Brush caught in an excavator's root rake must not reach the coupler behind it, and a thumb on the arm presses logs against the same area. A cover is needed on the front of the frame.

Datum: the upper cross tube's axis at mid-width.
- Upper tube 100 mm square, 15 mm corners. The lower tube is the same, its axis 112 mm forward and 582 mm below, its top leaning back 26°.
- The ears' feet come down the upper tube's front to 10 mm above its middle. Tines come up the lower tube's front to 15 mm above its middle. Leave room to weld.
- Four upright plates, 16 mm thick, stand behind at 146 and 262.5 mm to each side. The cover is welded to all four and hides them from the front.
- It acts as their flange, with up to 130 kN along its length, either way.
- 150 a year; wet and muddy.

The cover must turn 26° between the two tubes without a ledge for roots to catch on. I use 6 mm S355 sheet: a laser-cut rectangle, then seven equal press-brake bends of 3.7°, 40 mm apart. One inside radius of 15 mm and one angle mean a single setting, and no forming tool has to be made.

As a flange it sees 130 kN / (570 × 6 mm²) = 38 MPa. The widest unsupported strip, 276 mm between the inner plates, would buckle only at about 360 MPa, so 6 mm is enough.

The 570 mm width passes the outer plates by 14.5 mm each side, room for a fillet. Top and bottom lap the tubes by 20 mm. That stops 40 mm below the ears' feet and 15 mm above the tines. Because of the tubes' corners only 5 mm of each lap lies on a flat, so the groove behind has to be filled with weld.

CAD program (OpenSCAD, mm):

```openscad
/*
Shield. x runs across the rake, y toward its back and z up.

The origin is 775 mm straight below the brief's datum, the upper tube's axis at mid-width.
*/

$fn = 96;

TUBE = 100;
TOP_TUBE_Z = 775;
LOWER_TILT = 26;
SHIELD_W = 570;
SHIELD_T = 6;
SHIELD_HEAD = 189;
SHIELD_FACET = 40;
SHIELD_FOOT = 91;
SHIELD_BENDS = 7;
SHIELD_BEND_R = 15;
SHIELD_BEND = LOWER_TILT / SHIELD_BENDS;
SHIELD_LAP = 20;                // on each tube

function way(angle) = [cos(angle), sin(angle)];

lengths = [SHIELD_HEAD, for (i = [1 : SHIELD_BENDS - 1]) SHIELD_FACET, SHIELD_FOOT];

// Corner i of the line, from the head at 0 to the foot
function shield_line(i) =
    i == 0 ? [-TUBE / 2, TOP_TUBE_Z - TUBE / 2 + SHIELD_LAP]
           : shield_line(i - 1) + way(-90 - (i - 1) * SHIELD_BEND) * lengths[i - 1];

// Start, middle and end of the arc at corner i of the line
function bend(i, radius) =
    let (
        angles = [-(i - 1) * SHIELD_BEND, -(i - 0.5) * SHIELD_BEND, -i * SHIELD_BEND],
        reach = (SHIELD_BEND_R + SHIELD_T) / cos(SHIELD_BEND / 2),
        centre = shield_line(i) - way(angles[1]) * reach
    )
    [for (angle = angles) centre + way(angle) * radius];

head = shield_line(0);
foot = shield_line(SHIELD_BENDS + 1);
inner_head = head - way(0) * SHIELD_T;
inner_foot = foot - way(-LOWER_TILT) * SHIELD_T;

module profile() {
    polygon([
        head,
        for (i = [1 : SHIELD_BENDS]) each bend(i, SHIELD_BEND_R + SHIELD_T),
        foot,
        inner_foot,
        for (i = [SHIELD_BENDS : -1 : 1])
            let (arc = bend(i, SHIELD_BEND_R)) each [arc[2], arc[1], arc[0]],
        inner_head
    ]);
}

module shield() {
    rotate([90, 0, 90])
        linear_extrude(height = SHIELD_W, center = true)
            profile();
}

shield();
```
